A robot's cast base has a barrel of 237 mm diameter with a service window in front, 120 mm wide and from 70 to 250 mm above the sole, behind which lie a motor and 200 V wiring; we need 200 covers a year to close it. The barrel is straight from 28.5 to 351.5 mm and has M4 threads at 45° to either side of the front, 41 and 343 mm up. The cover must be earthed through its screws and come off straight forward past the anchor bolts, whose 18 mm heads stand 100 mm to each side and 100 mm forward of the axis and reach 36 mm up.

The cover only has to keep hands and dust out, so 1.5 mm aluminium sheet is enough: laser-cut flat, rolled to the barrel, brushed and powder coated. The coating is left off round the four 4.5 mm holes, where toothed screws make the earth contact.

It wraps 176° of the barrel. Past 180° it would hook round the barrel and could not be drawn straight off. It runs from 29 to 351 mm, just inside the straight length.

The anchor bolts decide the lower edge. Only the middle 96° goes down to 29 mm; its half width of 89 mm passes between the bolt heads, which start at 91. Beyond that the edge steps up to 38 mm and clears the heads by 2 mm.

The edges are broken by 0.25 mm all round, outside and on the barrel's side, since hands hold them during service. Breaking the outer ones alone would leave the inner ones sharp as cut, and fingers close round those too once the cover is off.

The model, in OpenSCAD:

```openscad
// Base cover.

$fn = 96;

CLEAR_M4 = 4.5;
SHEET_BREAK = 0.25;
SKIN = 1.5;
BARREL = 237;
BASE_COVER_Z = [29, 351];
BASE_COVER_WRAP = 176;
BASE_SCREW_ANGLE = 45;
BASE_SCREW_Z = [41, 343];
SKIRT_WRAP = 96;
SKIRT_Z = 38;  // beyond this angle the cover ends higher, to come off over the anchor bolts

EPS = 0.1;
OVERLAP = 1;  // the skirt runs this far up into the cover

// Half section of the sheet, its edges broken outside and inside
module section(height) {
    hull() {
        translate([SHEET_BREAK, 0])
            square([SKIN - 2 * SHEET_BREAK, height]);
        translate([0, SHEET_BREAK])
            square([SKIN, height - 2 * SHEET_BREAK]);
    }
}

// Cuts the corner at the origin off a sheet that lies in +x, +y
module corner_break() {
    polygon([
        [-EPS, -EPS],
        [SHEET_BREAK + EPS, -EPS],
        [-EPS, SHEET_BREAK + EPS]
    ]);
}

// Sheet bent round z, centred on -y
module bent_sheet(wrap, low, high) {
    difference() {
        translate([0, 0, low])
            rotate([0, 0, -90 - wrap / 2])
                rotate_extrude(angle = wrap, $fn = 360)
                    translate([BARREL / 2, 0])
                        section(high - low);

        // upright edges at both ends
        for (end = [0, 1])
            rotate([0, 0, -90])
                mirror([0, end, 0])
                    rotate([0, 0, -wrap / 2])
                        translate([BARREL / 2, 0, low - EPS])
                            linear_extrude(height = high - low + 2 * EPS) {
                                corner_break();
                                translate([SKIN, 0])
                                    mirror([1, 0])
                                        corner_break();
                            }
    }
}

// Round hole below the origin, open at the top
module drilled(d, deep) {
    translate([0, 0, -deep])
        cylinder(d = d, h = deep + 1);
}

module base_cover_places(r) {
    for (a = [-90 - BASE_SCREW_ANGLE, -90 + BASE_SCREW_ANGLE], z = BASE_SCREW_Z)
        translate([0, 0, z])
            rotate([0, 90, a])
                translate([0, 0, r])
                    children();
}

difference() {
    // outside and inside edges broken: fingers close round both
    union() {
        bent_sheet(BASE_COVER_WRAP, SKIRT_Z, BASE_COVER_Z[1]);
        bent_sheet(SKIRT_WRAP, BASE_COVER_Z[0], SKIRT_Z + OVERLAP);
    }
    base_cover_places(BARREL / 2 + SKIN)
        drilled(CLEAR_M4, SKIN + 1);
}
```
